Two decks of a drone frame must be held 20 mm apart, face to face, at six places. That makes 1,200 spacers a year.

An M3 screw enters each end through a 2 mm laminate plate. Depending on the place, the screws reach between 4.8 and 7.2 mm into the spacer. They are tightened to 0.4 N·m, and this clamp holds the frame together in crashes. Printed holders slide over some of the spacers and grip them with slit bores of 4.95 mm, which should open by 0.05 mm. These holders are pushed on by hand from the end. Keep the weight down; use is outdoors in dry weather.

The holders settle the outside: 5 mm round. A plain cylinder with threaded ends is a bar-turning job, and aluminium 7075-T6 keeps it light while giving strong M3 threads in a thin wall.

At 0.4 N·m an M3 screw pulls with about 670 N. Over a thread the post has 12.6 mm² of section left, so the stress is about 53 MPa. The end face is smaller: between the 3.4 mm mouth and the chamfer, which starts at 4.4 mm, 6.1 mm² bears on the plate, at about 110 MPa. Both are small for this alloy, which yields at about 500 MPa.

A 2.5 mm core hole runs right through, so one drilling serves both threads. Each thread is 9 mm deep, which takes the longest screw, at 7.2 mm, with room to spare. The two threads leave 2 mm between them.

The mouths are countersunk to 3.4 mm so that the screws start easily. The outer edges have a 0.3 mm chamfer, which leads the post into the holders' tight bores.

The model, in OpenSCAD:

```openscad
// Post.

$fn = 96;

POST_L = 20;
EDGE_BREAK = 0.3;
POST_D = 5;
POST_CORE = 2.5;
POST_THREAD_D = 3;  // M3
POST_THREAD_L = 9;
POST_MOUTH_D = 3.4;
eps = 0.01;

module chamfered_rod(d, length, c) {
    hull() {
        cylinder(d = d - 2 * c, h = length);
        translate([0, 0, c])
            cylinder(d = d, h = length - 2 * c);
    }
}

// Threaded hole going up from z = 0, with a 90 degree countersink
module thread_hole() {
    translate([0, 0, -eps]) {
        cylinder(d = POST_THREAD_D, h = POST_THREAD_L + eps);
        cylinder(r1 = POST_MOUTH_D / 2 + eps, r2 = 0, h = POST_MOUTH_D / 2 + eps);
    }
}

module post(length = POST_L) {
    difference() {
        chamfered_rod(POST_D, length, EDGE_BREAK);
        translate([0, 0, -eps])
            cylinder(d = POST_CORE, h = length + 2 * eps);
        thread_hole();
        translate([0, 0, length])
            rotate([180, 0, 0])
                thread_hole();
    }
}

post();
```
